The top of a control cabinet is a bent hood: a sloping console in front, a flat tray behind. This part closes the hood's side and carries it on the cabinet. The same part must serve left and right.

y runs rearward from the cabinet's front, z up from the floor:
- Console surface: z 732 at the front, rising at 7.5° to 773 at y 310. There it drops to the tray at z 724, which ends at y 948.5 in a rim up to z 747.
- The front panel's returns end at y 30.
- Hood and front panel are welded to this part.
- Cabinet: side panel up to z 664. Behind it a steel lip reaches z 690, with M4 nuts at z 679, y 148, 168, 841 and 861.
- A hand leans on the console with 250 N.
- 400 a year.

Since one part serves both sides, it stays flat: no bend, no countersink, nothing that makes it left or right. DC01 sheet of 1.5 mm is enough, because the load runs in its plane. Even if one screw took all 250 N, the hole's edge would see about 42 MPa.

The upper edge follows the console exactly, so the weld has a corner to fill. Along the tray it stands 7 mm higher, as a lip that keeps tools from rolling off, then rises between y 575 and 628 to meet the rear rim at 747.

The lower edge is at z 665, 1 mm over the side panel. Four 4.5 mm holes match the nuts in the cabinet's lip. The laser cuts everything in one pass.

CAD program (CadQuery, mm):

```python
"""Cheek, drawn lying flat: x is the brief's y, y is its height z, and the sheet's thickness runs along z."""

import math
import cadquery as cq

CLEAR = {3: 3.4, 4: 4.5, 5: 5.5, 6: 6.6, 8: 9, 10: 11, 12: 13.5, 16: 18}
CAB_DEPTH = 950
SKIN_T = 1.5
DECK_Z = 664
DOOR_DEPTH = 30
CONSOLE_Z, CONSOLE_DEPTH, CONSOLE_SLOPE, TRAY_Z, TRAY_RIM = 732, 310, 7.5, 724, 747
HOOD_LINKS = (158, 851)


def link_screws():
    return [(y + dy, DECK_Z + 15) for y in HOOD_LINKS for dy in (-10, 10)]


def console_z(y):
    return CONSOLE_Z + y * math.tan(math.radians(CONSOLE_SLOPE))


def corner(u, v):
    """Selects the upright edge at the corner (u, v)."""
    return cq.selectors.NearestToPointSelector((u, v, SKIN_T / 2))


low, y = DECK_Z + 1, CONSOLE_DEPTH
cheek = (
    cq.Workplane("XY")
    .polyline([
        (DOOR_DEPTH, low),
        (CAB_DEPTH, low),
        (CAB_DEPTH, TRAY_RIM),
        (628, TRAY_RIM),
        (575, TRAY_Z + 7),
        (y, TRAY_Z + 7),
        (y, console_z(y)),
        (DOOR_DEPTH, console_z(DOOR_DEPTH)),
    ])
    .close()
    .extrude(SKIN_T)
    .edges(corner(CAB_DEPTH, TRAY_RIM)).fillet(2)
    .edges(corner(628, TRAY_RIM)).fillet(10)
    .edges(corner(575, TRAY_Z + 7)).fillet(10)
    .edges(corner(y, console_z(y))).fillet(3)
    .faces(">Z").workplane(origin=(0, 0, SKIN_T))
    .pushPoints(link_screws())
    .hole(CLEAR[4])
)

result = cheek
```
